To fold a drone's arm, the owner pulls a cross pin sideways with finger and thumb, one at each end of the pin. This part is what each finger holds.

- The pin's end is 3.92 mm in diameter, tapped M2.5 for 6.5 mm, and stands 1.2 mm out of a flat cheek.
- The part must leave 0.2 mm to the cheek, because it slides along it for 11 mm.
- The pull is 10 to 35 N, shared by two of these.
- A plate passes 9 mm above the pin's axis.
- It must be easy to spot on a black frame, and have nothing sharp or snagging at its outer end.
- It must be replaceable with a hand tool.
- Rain, dust and cold fingers are normal. The yearly number is 2,400.

Finger and thumb need something to hook behind, within 9 mm of the pin's axis. A round knob of 9 mm diameter and 8 mm length gives that and leaves 4.5 mm under the plate. I turn it from 6061 and anodise it red, so it shows against black.

A 4 mm bore, 1 mm deep, centres the knob on the pin. Since the pin stands out 1.2 mm and enters by 1 mm, the 0.2 mm of play comes from the sizes and needs no setting.

An M2.5 × 8 cap screw holds it, set with removable thread lock because the motors shake the frame. Its head sits in a recess 5.5 mm wide and 3.5 mm deep, so it does not stand out. From the recess floor to the pin is 3.5 mm, which leaves 4.5 mm of thread in the pin.

A groove 1.85 mm wide, down to 6.5 mm diameter, runs behind a 1.5 mm flange at the cheek. The outer edges are chamfered by 0.3 mm. Left square, the recess's rim at the outer end and both rims of the groove are sharp, and each finger pulls across the groove with up to 17.5 N. These three rims therefore have a chamfer of 0.2 mm.

The model, in build123d:

```python
"""Lock knob."""

from build123d import *

M2_5 = 2.5
M3 = 3
CLEAR = {M2_5: 2.7, M3: 3.2}
EDGE = 0.3  # chamfer on the turned ends
RIM_EDGE = 0.2  # chamfer on the rims of the groove and the recess
PIN_BORE = 4
KNOB_PILOT = 1
KNOB_D, KNOB_L, KNOB_FLANGE, KNOB_NECK_D, KNOB_NECK_L = 9, 8, 1.5, 6.5, 1.85
KNOB_RECESS_D, KNOB_RECESS_L = 5.5, 3.5
UP = (Align.CENTER, Align.CENTER, Align.MIN)

with BuildPart() as knob:
    Cylinder(KNOB_D / 2, KNOB_L, align=UP)
    chamfer(knob.edges().filter_by(GeomType.CIRCLE), EDGE)
    with BuildSketch(Plane.XY.offset(KNOB_FLANGE)):
        Circle(KNOB_D)
        Circle(KNOB_NECK_D / 2, mode=Mode.SUBTRACT)
    extrude(amount=KNOB_NECK_L, mode=Mode.SUBTRACT)
    with Locations((0, 0, KNOB_L)):
        CounterBoreHole(CLEAR[M2_5] / 2, KNOB_RECESS_D / 2, KNOB_RECESS_L)
    Cylinder(PIN_BORE / 2, KNOB_PILOT, align=UP, mode=Mode.SUBTRACT)  # centres it on the lock pin
    rims = knob.edges().filter_by(GeomType.CIRCLE).sort_by(Axis.Z)
    groove_rims = rims.filter_by(lambda rim: abs(rim.radius - KNOB_D / 2) < 1e-6)[1:-1]  # between the chamfers of the ends
    recess_rim = rims.filter_by(lambda rim: abs(rim.radius - KNOB_RECESS_D / 2) < 1e-6)[-1]
    chamfer([*groove_rims, recess_rim], RIM_EDGE)

result = knob.part
```
